Please design the bracket that carries a mower's cutter motor on an upright wall. Datum: the centre of the motor's mounting face, which looks down.

The motor is 63 across and 107 tall, with a 25 mm pilot and four M5 threads on a 50 circle, at 45 degrees to the wall. The wall's face is 36 behind the axis. M5 fasteners pass through its slots at ±14 sideways, 27 and 81 above the datum. The unit moves down 20 mm for the cutting height, into a deck notch 78 wide. A brace in the middle plane starts 34 ahead of the axis.

The blade guard hangs from the same four motor threads. A root may hit it with 100 N rearward, 37 below the datum. The motor's upper part must be steadied sideways. Clippings and dew are normal. Ten a year.

Ten a year suits one laser-cut blank, a T, with three bends. I take 3 mm 5052-H32, which bends cold at a 3 mm inside radius.

The web lies on the wall. A floor and two cheeks fold forward 62 mm from the wall, ending 26 ahead of the axis. Outside width is 74, which leaves 2 mm each side in the notch and 2.5 beside the motor. The floor is only 56 wide, so the bends do not meet at a corner.

The floor has a 25.3 pilot hole and four 5.5 holes. If it takes the guard's blow alone, the moment is 100 x 35.5 N mm. Across the rear pair of holes that gives 3,550 / (45 x 3² / 6) = 53 MPa, well below yield.

Four 5 mm holes in the web take clinch studs. An M3 hole high in each cheek takes a screw that steadies the motor.

CAD program (CadQuery, mm):

```python
"""Cradle. X runs forward from the wall's face, Z up from the floor's underside; the brief's datum is at (36, 0, 3)."""

from math import cos, radians, sin
import cadquery as cq

TOWER_FRONT = 146
CUTTER_X = 182
CRADLE_T, CRADLE_BEND, CRADLE_HALF, CRADLE_REACH, CRADLE_H = 3, 3, 37, 62, 102
CRADLE_FLOOR_W = 56
CRADLE_STUD_Y = 14
CRADLE_STUD_Z = (30, 84)
STEADY_X, STEADY_Z = 42, 96  # screws in the cheeks
CUTTER_BOLT_R = 25
CUTTER_PILOT_D = 25
SIDES = (-1, 1)  # right, left


def polar(radius, angle, centre=(0, 0)):
    return (centre[0] + radius * cos(radians(angle)), centre[1] + radius * sin(radians(angle)))


CUTTER_BOLT_XY = [polar(CUTTER_BOLT_R, 45 + 90 * k) for k in range(4)]
CLEAR = {3: 3.4, 4: 4.5, 5: 5.5, 6: 6.6}

CRADLE_CORNER = CRADLE_BEND + CRADLE_T
CRADLE_EDGE_R, CRADLE_PILOT = 2, CUTTER_PILOT_D + 0.3
CRADLE_STUDS = [(s * CRADLE_STUD_Y, z) for s in SIDES for z in CRADLE_STUD_Z]

# web and cheeks
inside = (
    cq.Workplane("XY", origin=(CRADLE_T, 0, CRADLE_CORNER))
    .box(CRADLE_REACH, 2 * (CRADLE_HALF - CRADLE_T), CRADLE_H - CRADLE_CORNER, centered=(False, True, False))
    .edges("|Z and <X")
    .fillet(CRADLE_BEND)
)
cradle = (
    cq.Workplane("XY", origin=(0, 0, CRADLE_CORNER))
    .box(CRADLE_REACH, 2 * CRADLE_HALF, CRADLE_H - CRADLE_CORNER, centered=(False, True, False))
    .edges("|Z and <X")
    .fillet(CRADLE_CORNER)
    .cut(inside)
)

# floor
bend_centre = (CRADLE_CORNER, CRADLE_CORNER)
floor = (
    cq.Workplane("XZ")
    .moveTo(CRADLE_CORNER, 0)
    .lineTo(CRADLE_REACH, 0)
    .lineTo(CRADLE_REACH, CRADLE_T)
    .lineTo(CRADLE_CORNER, CRADLE_T)
    .threePointArc(polar(CRADLE_BEND, 225, bend_centre), (CRADLE_T, CRADLE_CORNER))
    .lineTo(0, CRADLE_CORNER)
    .threePointArc(polar(CRADLE_CORNER, 225, bend_centre), (CRADLE_CORNER, 0))
    .close()
    .extrude(CRADLE_FLOOR_W / 2, both=True)
)
cradle = (
    cradle.union(floor)
    .edges(">X")
    .filter(lambda e: abs(e.Length() - CRADLE_T) < 0.01)
    .fillet(CRADLE_EDGE_R)
)

cutter_holes = (
    cq.Workplane("XY", origin=(CUTTER_X - TOWER_FRONT, 0, 0))
    .circle(CRADLE_PILOT / 2)
    .pushPoints(CUTTER_BOLT_XY)
    .circle(CLEAR[5] / 2)
    .extrude(CRADLE_T)
)
stud_holes = cq.Workplane("YZ").pushPoints(CRADLE_STUDS).circle(5 / 2).extrude(CRADLE_T)  # clinch studs M5
steady_holes = (
    cq.Workplane("XZ").moveTo(STEADY_X, STEADY_Z).circle(3 / 2).extrude(CRADLE_HALF, both=True)  # M3
)

result = cradle.cut(cutter_holes).cut(stud_holes).cut(steady_holes)
```
